The base of an 11 kg bench instrument locates a precise hand linkage and carries the cabinet. 100 a year, indoors.

Positions (x right, y back, z up) are in mm from the bench under the middle of the front face:

- Work platform: M4 at (-117.5, 9), (62.5, 9), (-107.5, -95.5), (52.5, -95.5), z 30; bears 50 N
- Front rail, screwed from below: M5 at x -205, -60, 90, 226, y 21.5, z 30
- At z 9: linkage M5 (-66, 61 and 103); deck pillars M6 (74, 39), (-52 and 68, 204); board M3 (-200 and -110, 80 and 140); supply, screwed from below, M3 (-12.5 and 42.5, 237); valves M4 (140, 229 and 247)
- Earth screws, M4, z 9: (-125, -100 and -75, 235), (-195, 46), (±195, 258)
- Wire clips, M4, z 14: x -150, -92, 0, 88, 135, y 182
- Covers: M4 at x ±233, y 115 and 240, z 40
- Rear face y 283, z 18: M4 at x -205, -90, 80, 205; M5 at x -14.5, 1.5
- Hand lever's opening: x 108 to 218, down to z 7
- Six rubber feet, 12 across

Seats at several heights, spread over 480 x 400 mm, call for a casting: a solid block would weigh 24 kg before milling. I choose A356 in sand, because 100 a year repays a pattern but hardly a steel die.

The cabinet area is a tray, open at the top, with a 5 mm floor and a rim. The part under the platform is the reverse, a hollow tongue open below with a 6 mm roof, so that its top is closed and easy to wipe. Ribs 5 mm thick stiffen both. The rib across the tray rises to z 14 and takes the wire clips.

Pads stand 3 mm above the cast floor, so the cutter touches only them, the rim and the seats. Cutting these in one set-up keeps linkage and deck parallel. Four lugs rise to z 48 for the cover screws. The back is cast 4 mm long and milled to y 283. Outer walls have 3 degrees of draft and pockets 2. Recesses in the underside locate the feet, which lift the base 1 mm off the bench.

The model, in build123d:

```python
"""Base."""

from build123d import *

UP = (0, 0, 1)
DOWN = (0, 0, -1)
FRONT = (0, -1, 0)
BACK = (0, 1, 0)
SIDES = (-1, 1)
CUT = Mode.SUBTRACT
CLEAR = {2: 2.4, 3: 3.4, 4: 4.5, 5: 5.5}  # clearance holes
COUNTERBORE = {2: 4.2, 3: 6.5, 4: 8, 5: 10}
TAP_DEPTH = {3: 8, 4: 10, 5: 12}  # blind tapped holes
BASE_HALF, BASE_DEPTH, BASE_HEIGHT, BASE_WALL, OUTER_DRAFT, DRAFT = 240, 283, 30, 6, 3, 2
BASE_UNDER, FLOOR_Z, PAD_Z, RIB_Z, RIB_T, RIM, CAST_R = 1, 6, 9, 14, 5, 9, 3  # underside, floor, machined pads and ribs of the tray
CROSS_RIB_Y, FRONT_RIB_X, REAR_RIB_X, TONGUE_RIB_HALF, POCKET_R, REAR_STOCK = 182, -92, (-150, 88), 32, 4.5, 4
PAD_D, CLIP_BOSS_D, RAIL_BOSS_HALF, FOOT_BOSS_HALF, POST_BOSS, MANIFOLD_PAD = 15, 14, 12, 8.5, (18, 9.5), (40, 32)
BASE_CORNER_R, TONGUE_ROOT_R, TONGUE_TIP_R = 5, 10, 17
TONGUE_X, TONGUE_ROOT, TONGUE_TIP, TONGUE_Y = -27.5, 107, 97.5, -118  # middle, half widths, front
NOTCH_X = (108, 218)
NOTCH_SILL = 7
PLATFORM_POSTS = [(TONGUE_X + side * half, y) for half, y in ((80, -95.5), (90, 9)) for side in SIDES]
FOOT_D, FOOT_HEIGHT = 12, 3
FEET = [*[(side * 195, y) for side in SIDES for y in (46, 258)], *PLATFORM_POSTS[:2]]
CENTRE_X = -6.5  # of the two M5 holes in the rear face, and of their boss
CABINET_HALF = 235.5
CABINET_TOP = 181
COVER_T = 2.5
INNER_HALF = CABINET_HALF - COVER_T
COVER_SCREW_Y, COVER_SCREW_Z, LUG_T, LUG_HALF, LUG_TOP = (115, 240), 40, 8.5, 9, 48
RAIL_Y = (13.5, 29.5)
RAIL_SCREW_X = (-205, -60, 90, 226)
RAIL_GRIP = 8
RAIL_MIDDLE = sum(RAIL_Y) / 2
REAR_SCREW_X = (-205, -90, 80, 205)
REAR_SCREW_Z = 18
REAR_POST_SCREW_HALF = 8
KING = Vector(30, 82, 50)  # the pantograph's fixed point, where pitch and swing axes cross
LINK_GAP = 1
YOKE_CHEEK = (-80, -70)
PEDESTAL_LENGTH = 30
PEDESTAL_SOLE_HALF = 27
PEDESTAL_SCREW_HALF = 21
PEDESTAL_X = KING.X + YOKE_CHEEK[0] - LINK_GAP - PEDESTAL_LENGTH / 2
FRONT_PILLAR = (74, 39)
PILLAR_X = (-52, 68)
PILLAR_Y = 204
PILLARS = [FRONT_PILLAR, *[(x, PILLAR_Y) for x in PILLAR_X]]
SUPPLY_AT = (15, 237)
SUPPLY_SCREW_HALF = 27.5
SUPPLY_GRIP = 4
SUPPLY_SCREWS = [(SUPPLY_AT[0] + side * SUPPLY_SCREW_HALF, SUPPLY_AT[1]) for side in SIDES]
BOARD_AT = (-155, 110)
BOARD_SIZE = (100, 70)
BOARD_MARGIN = 5
BOARD_HOLES = [(x * (BOARD_SIZE[0] / 2 - BOARD_MARGIN), y * (BOARD_SIZE[1] / 2 - BOARD_MARGIN)) for x in SIDES for y in SIDES]
BOARD_POSTS = [(BOARD_AT[0] + x, BOARD_AT[1] + y) for x, y in BOARD_HOLES]
MANIFOLD_AT = (140, 238)
MANIFOLD_SCREW_HALF = 9
EARTH_PADS = [(x, 235) for x in (-100, -125, -75)]  # for the inlet, the rear panel and the supply
BASE_EARTHS = [*EARTH_PADS, FEET[0], FEET[1], FEET[3]]  # and for the front panel and each cover: one wire to a screw
ROUND_PADS = [(FRONT_PILLAR[0], FRONT_PILLAR[1] + 2), *PILLARS[1:], *BOARD_POSTS, *SUPPLY_SCREWS, *FEET[:4], *EARTH_PADS]  # the first keeps clear of the front wall
BASE_CLIPS = {"rib 1": (REAR_RIB_X[0], 4), "rib 2": (FRONT_RIB_X, 6), "rib 3": (0, 4), "rib 4": (REAR_RIB_X[1], 4), "rib 5": (135, 3)}  # x on the cross rib, and bore
BASE_CLIP_SCREWS = [(x, CROSS_RIB_Y) for x, _ in BASE_CLIPS.values()]


def aim(at, way):
    """The place whose z axis points along way."""
    return Plane(Vector(at), z_dir=Vector(way)).location


def block(x, y, z, mode=Mode.ADD):
    """A box between two values on each axis."""
    with Locations((min(x), min(y), min(z))):
        Box(abs(x[1] - x[0]), abs(y[1] - y[0]), abs(z[1] - z[0]), align=Align.MIN, mode=mode)


def boss(d, at, way, length, mode=Mode.ADD):
    with Locations(aim(at, way)):
        Cylinder(d / 2, length, align=(Align.CENTER, Align.CENTER, Align.MIN), mode=mode)


def drill(d, at, way, depth):
    boss(d, at, way, depth, CUT)


def counterbore(size, seat, way, grip, depth):
    """A cap screw's hole: grip long from the head's seat along way, and depth for the head behind it."""
    drill(CLEAR[size], seat, way, grip)
    drill(COUNTERBORE[size], seat, -Vector(way), depth)


def outline(points, plane=Plane.XY):
    """A sketch through corners (u, v), or (u, v, radius) where they are round."""
    with BuildSketch(plane) as sketch:
        Polygon(*[p[:2] for p in points], align=None)
        for u, v, radius in (p for p in points if len(p) == 3):
            fillet(sketch.vertices().sort_by_distance((u, v, 0))[0], radius)
    return sketch.sketch


def corners(sketch):
    """The vertices at which a sketch's edges meet at an angle."""
    def ways(vertex):
        return [edge % end for edge in sketch.edges() for end in (0, 1) if (edge @ end - Vector(vertex)).length < 0.001]

    return [vertex for vertex in sketch.vertices() if Vector.cross(*ways(vertex)).length > 0.1]


def prism(sketch, rise, mode, taper):
    """A level sketch, extruded up or down, and drafted."""
    solids = [Solid.extrude(face, (0, 0, rise)) for face in sketch.faces()]
    parting = Plane(sketch.faces()[0].center(), z_dir=(0, 0, rise))
    add([solid.draft(solid.faces() - solid.faces().filter_by(Plane.XY), parting, taper) if taper else solid for solid in solids], mode=mode)


def plan(points, z, mode=Mode.ADD, taper=0):
    """An outline in x and y, extruded from z[0] to z[1]."""
    prism(outline(points, Plane.XY.offset(z[0])), z[1] - z[0], mode, taper)


def elevation(points, y, mode=Mode.ADD):
    """An outline in x and z, extruded from y[0] to y[1]."""
    extrude(outline(points, Plane.XZ.offset(-y[0])), y[1] - y[0], dir=BACK, mode=mode)


def around(middle, half):
    return middle - half, middle + half


def oblong(u, v, radius):
    return [(u[0], v[0], radius), (u[1], v[0], radius), (u[1], v[1], radius), (u[0], v[1], radius)]


def symmetric(half):
    """A whole outline from its right half."""
    return [*half, *[(-p[0], *p[1:]) for p in reversed(half) if abs(p[0]) > 1e-6]]


def base_casting():
    """A ribbed tray."""
    def tongue(inset, root, tip):
        left = [(TONGUE_X - TONGUE_ROOT + inset, inset, root), (TONGUE_X - TONGUE_TIP + inset, TONGUE_Y + inset, tip)]
        return left + [(2 * TONGUE_X - x, y, radius) for x, y, radius in reversed(left)]

    def rib(x, y):
        add(outline([(x[0], y[0]), (x[1], y[0]), (x[1], y[1]), (x[0], y[1])]), mode=CUT)

    def level(z):
        return casting.faces().filter_by(Plane.XY).filter_by_position(Axis.Z, z - 0.01, z + 0.01)

    def feet(z):
        return [edge for face in level(z) for foot in face.inner_wires() if foot.length < BASE_HALF for edge in foot.edges()]

    tray_half, tray_back, roof = BASE_HALF - RIM, BASE_DEPTH - RIM, BASE_HEIGHT - BASE_WALL
    hollow_end, hollow_back, lug_face = TONGUE_X + TONGUE_ROOT - BASE_WALL, RAIL_Y[1] - BASE_WALL, INNER_HALF - LUG_T
    lugs = [(side, y - LUG_HALF, y + LUG_HALF) for side in SIDES for y in COVER_SCREW_Y]
    with BuildSketch(Plane.XY.offset(BASE_HEIGHT)) as tray:
        add(outline(oblong((-tray_half, tray_half), (RAIL_Y[1], tray_back), 8)))
        for side, front, back in lugs:
            rib(sorted((side * (lug_face - CAST_R), side * BASE_HALF)), (front - POCKET_R, back + POCKET_R))
        rib(around(CENTRE_X, POST_BOSS[0]), (tray_back - POST_BOSS[1], BASE_DEPTH))
        fillet(corners(tray.sketch_local), POCKET_R)
    with BuildSketch(Plane.XY.offset(BASE_UNDER)) as hollows:
        add(outline([(-tray_half, BASE_WALL, BASE_CORNER_R), *tongue(BASE_WALL, TONGUE_ROOT_R, TONGUE_ROOT_R)[:-1],
                     (hollow_end, hollow_back, BASE_CORNER_R), (-tray_half, hollow_back, BASE_CORNER_R)]))
        for x in RAIL_SCREW_X[:2]:
            rib(around(x, RAIL_BOSS_HALF), (0, RAIL_Y[1]))
        for side in SIDES:
            rib(around(TONGUE_X + side * TONGUE_RIB_HALF, RIB_T / 2), (TONGUE_Y, RAIL_Y[1]))
        for side, (x, y) in zip(SIDES, FEET[4:]):
            rib(sorted((x - side * FOOT_BOSS_HALF, TONGUE_X + side * TONGUE_ROOT)), (TONGUE_Y, y + FOOT_BOSS_HALF))
        fillet(corners(hollows.sketch_local), POCKET_R)
    with BuildSketch(Plane.XY.offset(FLOOR_Z)) as ribs:
        with Locations((0, CROSS_RIB_Y)):
            Rectangle(2 * INNER_HALF, RIB_T)
        for x, end in ((FRONT_RIB_X, RAIL_Y[1] - 2), *[(x, tray_back + 2) for x in REAR_RIB_X]):
            with Locations((x, (CROSS_RIB_Y + end) / 2)):
                Rectangle(RIB_T, abs(CROSS_RIB_Y - end))
        with Locations(*BASE_CLIP_SCREWS):
            Circle(CLIP_BOSS_D / 2)
        fillet([corner for corner in corners(ribs.sketch_local) if tray.sketch_local.face().is_inside(corner)], POCKET_R)
    with BuildSketch(Plane.XY.offset(FLOOR_Z)) as pads:
        with Locations(*ROUND_PADS):
            Circle(PAD_D / 2)
        with Locations((PEDESTAL_X, KING.Y)):
            RectangleRounded(PEDESTAL_LENGTH + 4, 2 * PEDESTAL_SOLE_HALF + 4, CAST_R)
        with Locations(MANIFOLD_AT):
            RectangleRounded(*MANIFOLD_PAD, CAST_R)
    with BuildPart() as casting:
        plan([(-BASE_HALF, 0, BASE_CORNER_R), *tongue(0, TONGUE_ROOT_R, TONGUE_TIP_R), (BASE_HALF, 0, BASE_CORNER_R), *symmetric([(BASE_HALF, BASE_DEPTH + REAR_STOCK, BASE_CORNER_R)])],
             (BASE_UNDER, BASE_HEIGHT), taper=OUTER_DRAFT)
        fillet(level(BASE_HEIGHT).edges(), CAST_R)
        prism(tray.sketch, FLOOR_Z - BASE_HEIGHT, CUT, DRAFT)
        prism(hollows.sketch, roof - BASE_UNDER, CUT, DRAFT)
        prism(ribs.sketch, RIB_Z - FLOOR_Z, Mode.ADD, DRAFT)
        fillet([edge for edge in casting.edges(Select.NEW) if edge.center().Z > FLOOR_Z + 1] + level(FLOOR_Z).edges() + level(roof).edges(), CAST_R)
        for side, front, back in lugs:
            plan([(side * lug_face, front, 3), (side * CABINET_HALF, front), (side * CABINET_HALF, back), (side * lug_face, back, 3)][::side], (BASE_HEIGHT, LUG_TOP), taper=DRAFT)
        fillet(level(LUG_TOP).edges(), 2)
        fillet([edge for edge in feet(BASE_HEIGHT) if abs(edge.center().X) < INNER_HALF], 2.5)
        prism(pads.sketch, PAD_Z - FLOOR_Z, Mode.ADD, DRAFT)
        fillet(feet(FLOOR_Z), 2.5)
        elevation([(NOTCH_X[0], BASE_HEIGHT), (NOTCH_X[0] + 1, NOTCH_SILL, CAST_R), (NOTCH_X[1] - 1, NOTCH_SILL, CAST_R), (NOTCH_X[1], BASE_HEIGHT)], (-1, RAIL_Y[1] + 7), CUT)
    return casting.part


pedestal = [(PEDESTAL_X, KING.Y + side * PEDESTAL_SCREW_HALF) for side in SIDES]
manifold = [(MANIFOLD_AT[0], MANIFOLD_AT[1] + side * MANIFOLD_SCREW_HALF) for side in SIDES]
with BuildPart() as base:
    add(base_casting())
    block((-BASE_HALF, BASE_HALF), (BASE_DEPTH, BASE_DEPTH + 5), (0, BASE_HEIGHT), CUT)  # the rear panel's seat
    for side in SIDES:
        block((side * INNER_HALF, side * BASE_HALF), (0, BASE_DEPTH), (BASE_HEIGHT, CABINET_TOP), CUT)  # the cover's seats
        with Locations(*[(side * INNER_HALF, y) for y in COVER_SCREW_Y]):
            drill(4, (0, 0, COVER_SCREW_Z), (-side, 0, 0), TAP_DEPTH[4])
        drill(5, (CENTRE_X + side * REAR_POST_SCREW_HALF, BASE_DEPTH, REAR_SCREW_Z), FRONT, 19)
    for size, places in ((6, PILLARS), (5, pedestal), (4, [*manifold, *BASE_CLIP_SCREWS, *BASE_EARTHS]), (3, BOARD_POSTS)):
        with Locations(*places):
            drill(size, (0, 0, 0), UP, RIB_Z)
    with Locations(*SUPPLY_SCREWS):
        counterbore(3, (0, 0, PAD_Z - SUPPLY_GRIP), UP, SUPPLY_GRIP, PAD_Z)
    with Locations(*[(x, RAIL_MIDDLE) for x in RAIL_SCREW_X]):
        counterbore(5, (0, 0, BASE_HEIGHT - RAIL_GRIP), UP, RAIL_GRIP, BASE_HEIGHT)
    with Locations(*PLATFORM_POSTS):
        drill(4, (0, 0, BASE_HEIGHT), DOWN, TAP_DEPTH[4])
    with Locations(*FEET):
        drill(FOOT_D + 1, (0, 0, 0), UP, FOOT_HEIGHT)
    with Locations(*[(x, BASE_DEPTH) for x in REAR_SCREW_X]):
        drill(4, (0, 0, REAR_SCREW_Z), FRONT, 11)

result = base.part
```
